We need the wheel that drives the rubber track of a small outdoor robot, 100 a year. Measure along the axle from the track's middle plane, outward positive.

The track is 50 mm wide with a 20 mm pitch, and needs 22 teeth on the wheel. Its teeth are 8 mm wide at the root, 5 mm at the tip and 4.5 mm deep, and start 1 mm inside the pitch line. A middle rib, 4 mm wide, reaches 6.5 mm inside that line.

The axle offers a hexagon, 30 mm across flats with its corners turned to 34 mm, from -3 to +7, then a 12 mm pilot to +11, where an M8 screw with a 16 mm washer seats. A fixed bearing nose, 39 mm in diameter, reaches out to -4. Behind the wheel, six M4 socket screws lie on a 75 mm circle whose centre is 3 mm off the axle; a key must reach them with the wheel fitted. Another track passes at +36.

Torque is 10 N m, with peaks of 20. Expect mud and grit.

At 100 a year a mould doesn't pay, so the wheel is sintered in PA12, which also allows pockets on both sides.

Twenty-two teeth at 20 mm put the pitch radius at 70 mm. The tooth grooves have 0.4 mm of play, and a 5 mm groove guides the rib. The rim is 48 mm wide and 8.5 mm thick, which leaves 3.6 mm under the tooth grooves.

A web carries the rim, 4 mm thick but 3 mm in the pockets of the outer boss, with six 3 mm ribs behind it. The hexagon drives over 9.5 mm: 20 N m / (6 x 5.33 mm) puts 625 N on each half flat of 8 x 9.5 mm, about 8 MPa on average and 16 MPa at its outer edge, which nylon bears. The web's full 4 mm is the pilot's length, so the washer seats on steel and doesn't crush it.

A 54 mm recess clears the bearing nose. Twelve 14 mm holes on a 75 mm circle, set between the ribs, let a key through. The ribbed outer boss ends at +35, 1 mm short of the passing track.

The model, in CadQuery:

```python
"""Sprocket. z runs outward along the axle from the robot's middle; the track's middle plane lies at z = 147."""

import math
import cadquery as cq

TRACK_PITCH = 20
WHEEL_TEETH = 22
TRACK_Y = 147
WHEEL_IN, WHEEL_OUT, WHEEL_RIM = 124, 172, 60.5
TRACK_TOOTH = (8, 5, 4.5)
LAND, GUIDE_RIB, GUIDE_DEPTH = 1, 4, 6.5  # inside the pitch line
REAR_HEX = 144
REAR_HEX_AF = 30
REAR_WEB = 154
SPROCKET_WEB, SPROCKET_PILOT = 4, 12
REAR_FLANGE_PCD = 75
SPROCKET_FACE, SPROCKET_RINGS, SPROCKET_SPOKES = 182, (55, 46, 18), 12


def pitch_radius(pitch, teeth):
    return pitch * teeth / (2 * math.pi)


WHEEL_R = pitch_radius(TRACK_PITCH, WHEEL_TEETH)


def level(z):
    return cq.Workplane("XY", origin=(0, 0, z))


def post(d, z0, z1):
    return level(z0).circle(d / 2).extrude(z1 - z0)


def ring(outer, inner, z0, z1):
    return level(z0).circle(outer).circle(inner).extrude(z1 - z0)


def toothed_rim(radius, teeth, size, z0, z1, land=LAND, play=0.4):
    """A wheel's outline with a groove on -x."""
    root, tip, depth = size
    top, bottom = -land / 2, -land - depth - play
    tooth = (
        cq.Workplane("XY")
        .polyline([
            (top, root / 2 + play),
            (bottom, tip / 2 + play),
            (bottom, -tip / 2 - play),
            (top, -root / 2 - play),
        ])
        .close()
        .extrude(z1 - z0)
        .val()
    )
    grooves = (
        level(z0)
        .polarArray(radius, 180, 360, teeth)
        .eachpoint(lambda place: tooth.moved(place), useLocalCoordinates=True)
    )
    return post(2 * (radius - land), z0, z1).cut(grooves)


def spoke_pockets(outer, inner, spokes, rib, z0, z1):
    """The pockets between ribbed rings and spokes."""
    ribs = (
        level(z0)
        .polarArray((outer + inner) / 2, 0, 360, spokes)
        .rect(outer - inner + 2, rib)
        .extrude(z1 - z0)
    )
    return ring(outer, inner, z0, z1).cut(ribs)


def rib_groove(radius, middle):
    return ring(radius, radius - GUIDE_DEPTH - 0.5, middle - GUIDE_RIB / 2 - 0.5, middle + GUIDE_RIB / 2 + 0.5)


def make_sprocket():
    outer, middle, inner = SPROCKET_RINGS
    web = REAR_WEB + SPROCKET_WEB
    key_holes = (
        level(REAR_WEB)
        .polarArray(REAR_FLANGE_PCD / 2, 180 / SPROCKET_SPOKES, 360, SPROCKET_SPOKES)
        .circle(7)
        .extrude(SPROCKET_WEB)
    )
    hexagon = (
        level(REAR_HEX)
        .transformed(rotate=(0, 0, 30))
        .polygon(6, (REAR_HEX_AF + 0.4) / math.cos(math.radians(30)))
        .extrude(REAR_WEB - REAR_HEX)
    )
    return (
        toothed_rim(WHEEL_R, WHEEL_TEETH, TRACK_TOOTH, WHEEL_IN, WHEEL_OUT)
        .cut(rib_groove(WHEEL_R, TRACK_Y))
        .cut(post(2 * WHEEL_RIM, web, WHEEL_OUT))
        .union(post(2 * outer, web, SPROCKET_FACE))
        .cut(spoke_pockets(outer - 3, middle + 1.5, SPROCKET_SPOKES, 3, web - 1, SPROCKET_FACE))
        .cut(spoke_pockets(middle - 1.5, inner, SPROCKET_SPOKES, 3, web - 1, SPROCKET_FACE))
        .cut(post(22, web, SPROCKET_FACE))
        .cut(ring(inner - 2, 13.5, SPROCKET_FACE - 12, SPROCKET_FACE))
        .cut(key_holes)  # a key reaches the six M4 screws behind the wheel through them
        .cut(post(54, WHEEL_IN, REAR_HEX + 0.5))
        .cut(spoke_pockets(WHEEL_RIM, 27, SPROCKET_SPOKES // 2, 3, WHEEL_IN, REAR_WEB))
        .cut(hexagon)
        .cut(post(SPROCKET_PILOT + 0.4, REAR_WEB, web))
    )


result = make_sprocket()
```
